Wire wound on a stator's teeth must not touch the steel where it turns round the core's ends. This part protects it and keeps the turns in place, one at each end of the core, 24,000 a year.

Datum: the core's end face, centred on the axis, with the first tooth along x. The core has a bore of 80 and twelve teeth 10 wide. The winding space runs from radius 42.5 to 52, and the slots open 3 wide to the bore. Three 3 mm holes stand on a 110 circle at 60, 180 and 300 degrees. Slot liners project 3 mm from the core. Each tooth gets 29 turns of 1.12 mm wire, wound by needle, and the turns build up to 6.5 mm beyond the liners. The rear end passes into a housing bore of 116. The part must be flame-retardant.

The plate copies the core's slotted outline and is 3 mm thick, level with the liners' ends, so the wire bends over plastic. Its bore is 81, half a millimetre behind the core's, and its outside is 115, so it enters the 116 housing bore.

Each tooth has two fences, 1.4 thick and 6.5 high: one 17 wide inside the coil, one 21 wide outside. They stop the turns from sliding toward the rotor or the housing.

Three pegs drop into the core's holes and hold the part while it is wound. They are 2.65 across in 3 mm holes, because the shrinkage of a glass-filled moulding scatters at this diameter. The pegs lie symmetrically about the first tooth, so one moulding turned over fits the other end.

I mould it in PBT with 30% glass, V0 grade. Fences and pegs have 1 degree of draft along the one pull.

CAD program (CadQuery, mm):

```python
"""End insulator."""

import math
import cadquery as cq


def polar(radius, angle):
    return radius * math.cos(math.radians(angle)), radius * math.sin(math.radians(angle))


def lean(depth, angle):
    """How far a drafted wall moves over its depth."""
    return abs(depth) * math.tan(math.radians(angle))


def pattern(radius, count, start=0):
    return [polar(radius, start + 360 * k / count) for k in range(count)]


MOULD_DRAFT = 1
SLOTS = 12
STATOR_BORE = 80
TOOTH, SHOE_BACK, YOKE_FACE, SLOT_MOUTH, SLOT_CORNER = 10, 42.5, 52, 3, 0.75
STACK_PINS, STACK_PIN_D = pattern(55, 3, 60), 3
INSULATOR_T, INSULATOR_D, FENCE_T, FENCE_WIDTH, END_TURN = 3, 115, 1.4, 17, 6.5
INSULATOR_PEG_D, INSULATOR_PEG_LENGTH = STACK_PIN_D - 0.35, 2.5  # the play takes up the scatter of the moulding's shrinkage
HALF_PITCH = 180 / SLOTS


def slot_side(inset=0):
    """From under the shoe, along the tooth and the yoke, to the middle of the slot."""
    yoke = YOKE_FACE - inset
    return [(SHOE_BACK + inset, TOOTH / 2 + inset), (yoke, TOOTH / 2 + inset), (yoke, lean(yoke, HALF_PITCH))]


def across_slot(point):
    """The same point on the slot's other side."""
    return polar(math.hypot(*point), 2 * HALF_PITCH - math.degrees(math.atan2(point[1], point[0])))


def slot_wall(u, gap):
    """Half the width, at u along the tooth, that leaves a gap in the middle of the slot."""
    return lean(u, HALF_PITCH) - gap / 2 / math.cos(math.radians(HALF_PITCH))


def slot_outline():
    """The slot's corners as (x, y, radius), from inside the bore."""
    side = [(u, slot_wall(u, SLOT_MOUTH), 0) for u in (STATOR_BORE / 2 - 4, SHOE_BACK)] + [(*p, SLOT_CORNER) for p in slot_side()]
    return side + [(*across_slot((x, y)), r) for x, y, r in side[-2::-1]]


def slotted_ring(outside, bore, thickness):
    outline = slot_outline()
    rounded = [(x, y) for x, y, r in outline if r]
    slot = (
        cq.Workplane("XY")
        .polyline([(x, y) for x, y, _ in outline])
        .close()
        .extrude(thickness)
        .edges("|Z")
        .filter(lambda e: any(math.dist((e.Center().x, e.Center().y), p) < 0.01 for p in rounded))
        .fillet(SLOT_CORNER)
    )
    ring = cq.Workplane("XY").circle(outside / 2).circle(bore / 2).extrude(thickness)
    for k in range(SLOTS):
        ring = ring.cut(slot.rotate((0, 0, 0), (0, 0, 1), 360 * k / SLOTS))
    return ring


def make_fences(radius, width):
    return (
        cq.Workplane("XY", origin=(0, 0, INSULATOR_T))
        .polarArray(radius, 0, 360, SLOTS)
        .rect(FENCE_T, width)
        .extrude(END_TURN, taper=MOULD_DRAFT)
    )


def make_end_insulator():
    insulator = slotted_ring(INSULATOR_D, STATOR_BORE + 1, INSULATOR_T)
    # Fences inside and outside each coil
    insulator = insulator.union(make_fences(SHOE_BACK - FENCE_T / 2 - 0.1, FENCE_WIDTH))
    insulator = insulator.union(make_fences(YOKE_FACE + FENCE_T / 2 + 0.1, FENCE_WIDTH + 4))
    # Pegs that enter the stack's alignment holes
    pegs = (
        cq.Workplane("XY")
        .pushPoints(STACK_PINS)
        .circle(INSULATOR_PEG_D / 2)
        .extrude(-INSULATOR_PEG_LENGTH, taper=MOULD_DRAFT)
    )
    return insulator.union(pegs)


result = make_end_insulator()
```
